Modular prostheses are aligned on a four-sided pyramid that stands on a dome. A cup sits on the dome, and four set screws clamp it at the chosen tilt.

Taking heights from the seat that the pyramid is screwed to:
- The cup bears on a dome of 21.5 mm radius, centred 12.1 mm below the seat, on a ring 28 to 31 mm across.
- Four M8 set screws, 90 degrees apart, bear 13 mm up and 7.75 mm from the axis, on flanks that lean outward 14 degrees toward the top.
- The cup's bore is 28 mm. It tilts 7 degrees each way.
- The aluminium seat has an M20 x 1 thread, 10 mm deep. The pyramid must not unscrew or turn in it; two 3 x 8 mm spring pins may enter the seat 4.5 mm deep.
- Bending: 216 N m at each step, 360 N m in a stumble.
- Worn under clothing, in sweat.
- 6,000 a year.

Point loads from set screws and sweat call for a hard stainless steel: 420, tempered to a yield strength of about 750 MPa. The piece is turned from both ends, and an end mill then cuts the four flanks.

About the dome's centre a set screw has a lever of 26 mm, so 360 N m press 13.7 kN on a flank. A 2.5 mm radius runs round the neck's root to ease the notch, and leaves the neck 14 mm square where it is stressed most, 8.3 mm up. There the screw has a lever of 6.4 mm and bends it with about 88 N m: some 190 MPa.

The post is 20 mm across and 17 high. Tilted 7 degrees, its top edge reaches 13.4 mm from the axis and stays inside the cup's 14.

The stud is 9 mm long, with a round-cornered relief under the flange. A 12 mm hole, 7 deep, saves 6 g in it. Two holes through the flange, 13.2 mm from the axis, take the spring pins, which end below the dome so that the cup slides over them.

CAD program (CadQuery, mm):

```python
"""Pyramid."""

import math
import cadquery as cq

RELIEF_CORNER = 1  # radius in the relief of a thread that carries the wearer
DOME_R, DOME_FOOT, DOME_LAND = 21.5, 17.2, 0.8
DOME_CENTRE = DOME_LAND - math.sqrt(DOME_R**2 - DOME_FOOT**2)
PYRAMID_D, PYRAMID_NECK, PYRAMID_FLANK = 20, 12.3, 14
PYRAMID_ROOT = 6.6
PYRAMID_FILLET = 2.5
PYRAMID_TOP = 17
STUD = 20
STUD_LENGTH = 9
STUD_RELIEF = (18.4, 2)
SET_TURNS = (0, 90, 180, 270)


def on_dome(r):
    return r, DOME_CENTRE + math.sqrt(DOME_R**2 - r * r)


PYRAMID_HOLLOW = (12, 7)  # in the stud
LOCK_PIN = (1.8, 3, 8)
LOCK_PIN_AT = 13.2
LOCK_PIN_HOLE = LOCK_PIN[1] - 0.05
SIDES = (-1, 1)


def relief(root, width, rim):
    """A thread's relief below the shoulder at z = 0, with a full round floor."""
    return (
        cq.Workplane("XZ")
        .moveTo(rim / 2 + 1, 0)
        .lineTo(root / 2 + RELIEF_CORNER, 0)
        .threePointArc((root / 2, -width / 2), (root / 2 + RELIEF_CORNER, -width))
        .lineTo(rim / 2 + 1, -width)
        .close()
        .revolve(360, (0, 0, 0), (0, 1, 0))
    )


def flank_cut():
    """What one flank takes from the post; it runs into the dome with a radius."""
    half, height = PYRAMID_NECK / 2, PYRAMID_TOP - PYRAMID_ROOT + 1
    return (
        cq.Workplane("XZ")
        .polyline([
            (half + height * math.tan(math.radians(PYRAMID_FLANK)), PYRAMID_TOP + 1),
            (half, PYRAMID_ROOT),
            (DOME_FOOT, PYRAMID_ROOT),
            (DOME_FOOT, PYRAMID_TOP + 1),
        ])
        .close()
        .extrude(15, both=True)
        .edges("<X")
        .fillet(PYRAMID_FILLET)
    )


pyramid = (
    cq.Workplane("XZ")
    .moveTo(0, -STUD_LENGTH)
    .lineTo(STUD / 2 - 0.7, -STUD_LENGTH)
    .lineTo(STUD / 2, 0.7 - STUD_LENGTH)
    .lineTo(STUD / 2, 0)
    .lineTo(DOME_FOOT, 0)
    .lineTo(DOME_FOOT, DOME_LAND)
    .threePointArc(on_dome((DOME_FOOT + PYRAMID_D / 2) / 2), on_dome(PYRAMID_D / 2))
    .lineTo(PYRAMID_D / 2, PYRAMID_TOP - 0.6)
    .lineTo(PYRAMID_D / 2 - 0.6, PYRAMID_TOP)
    .lineTo(0, PYRAMID_TOP)
    .close()
    .revolve(360, (0, 0, 0), (0, 1, 0))
)
pyramid = pyramid.cut(relief(*STUD_RELIEF, STUD))

hollow_d, hollow_depth = PYRAMID_HOLLOW
pyramid = pyramid.cut(
    cq.Workplane("XY", origin=(0, 0, -STUD_LENGTH)).circle(hollow_d / 2).extrude(hollow_depth)
)

flank = flank_cut()
for turn in SET_TURNS:
    pyramid = pyramid.cut(flank.rotate((0, 0, 0), (0, 0, 1), turn))

lock_pin_holes = (
    cq.Workplane("XY")
    .pushPoints([(0, side * LOCK_PIN_AT) for side in SIDES])
    .circle(LOCK_PIN_HOLE / 2)
    .extrude(PYRAMID_ROOT)
)
result = pyramid.cut(lock_pin_holes)
```
